A toothed belt turns the hollow input sleeve of a robot's forearm drive. This is the pulley on that sleeve.
- Sleeve: 65 mm outside, with a flat 0.5 mm deep over the last 17 mm. Measure from its free end.
- Belt: HTD 3M, 9 mm wide, running from 0.5 to 9.5 mm.
- Driving pulley: 40 teeth, 92.5 mm away. It guides the belt on the free-end side only. The sleeve must turn at half its speed.
- Torque 2.5 N m, at up to 2,500 rpm.
- Room: 95 mm across, between three posts; 35 mm inward from the free end, and 10 mm outward.
- The belt must go on and off with the pulley in place.
- Closed, dry room; 2,000 a year.

Half speed from 40 teeth means 80, which gives an outside of 75.6 mm. The belt pulls 2.5 / 0.0382 = 65 N, so aluminium is ample, and it keeps the spinning mass low. The blank is turned from bar, and the tooth grooves are milled.

The sleeve takes most of the middle. Under the 1.2 mm grooves there are still 4.1 mm of metal.

The toothed part is 10 mm wide for the 9 mm belt. Next to it is an 82 mm hub, 8 mm long, which does two jobs. Its face guides the belt on the inner side, where the driving pulley has no flange. Its 8.5 mm wall holds an M4 set screw that bears on the sleeve's flat. The free end has no flange, so the belt slips off over it.

CAD program (FreeCAD, mm):

```python
"""Pulley 4."""

import math

import FreeCAD as App
import Part
from FreeCAD import Vector

BELT_PITCH = 3
PITCH_LINE = 0.38


def pulley_d(teeth):
    return round(teeth * BELT_PITCH / math.pi - 2 * PITCH_LINE, 2)


R4_INPUT_D = 65
GROOVE_D, GROOVE_DEEP = 2, 1.2  # HTD 3M groove

teeth = 80
bore = R4_INPUT_D
wide = 10
hub_d = 82
hub_long = 8
screw = 4
edge = 0.3


def pulley_blank():
    """Teeth from z = 0, then the flange that guides the belt, and the hub."""
    end = wide + hub_long
    tooth_r, hub_r, bore_r = pulley_d(teeth) / 2, hub_d / 2, bore / 2
    profile = [
        (bore_r + edge, 0),
        (tooth_r - edge, 0),
        (tooth_r, edge),
        (tooth_r, wide),
        (hub_r - edge, wide),
        (hub_r, wide + edge),
        (hub_r, end - edge),
        (hub_r - edge, end),
        (bore_r + edge, end),
        (bore_r, end - edge),
        (bore_r, edge),
    ]
    points = [Vector(r, 0, z) for r, z in profile]
    face = Part.Face(Part.makePolygon(points + points[:1]))
    return face.revolve(Vector(0, 0, 0), Vector(0, 0, 1), 360)


def pulley_groove():
    root = pulley_d(teeth) / 2 - GROOVE_DEEP + GROOVE_D / 2
    r = GROOVE_D / 2
    a, b = Vector(root, r, -1), Vector(root, -r, -1)
    c, d = Vector(root + 1.5, -r, -1), Vector(root + 1.5, r, -1)
    wire = Part.Wire([
        Part.Arc(a, Vector(root - r, 0, -1), b).toShape(),
        Part.LineSegment(b, c).toShape(),
        Part.LineSegment(c, d).toShape(),
        Part.LineSegment(d, a).toShape(),
    ])
    return Part.Face(wire).extrude(Vector(0, 0, wide + 1))


def pulley_screw():
    r = hub_d / 2
    depth = r - bore / 2 + 2.5
    return Part.makeCylinder(screw / 2, depth + 1, Vector(r + 1, 0, wide + hub_long - 3.3), Vector(-1, 0, 0))


groove = pulley_groove()
grooves = [groove.rotated(Vector(0, 0, 0), Vector(0, 0, 1), k * 360 / teeth) for k in range(teeth)]

pulley = pulley_blank().cut(grooves)
pulley = pulley.cut(pulley_screw())

result = pulley.removeSplitter()
Part.show(result)
```
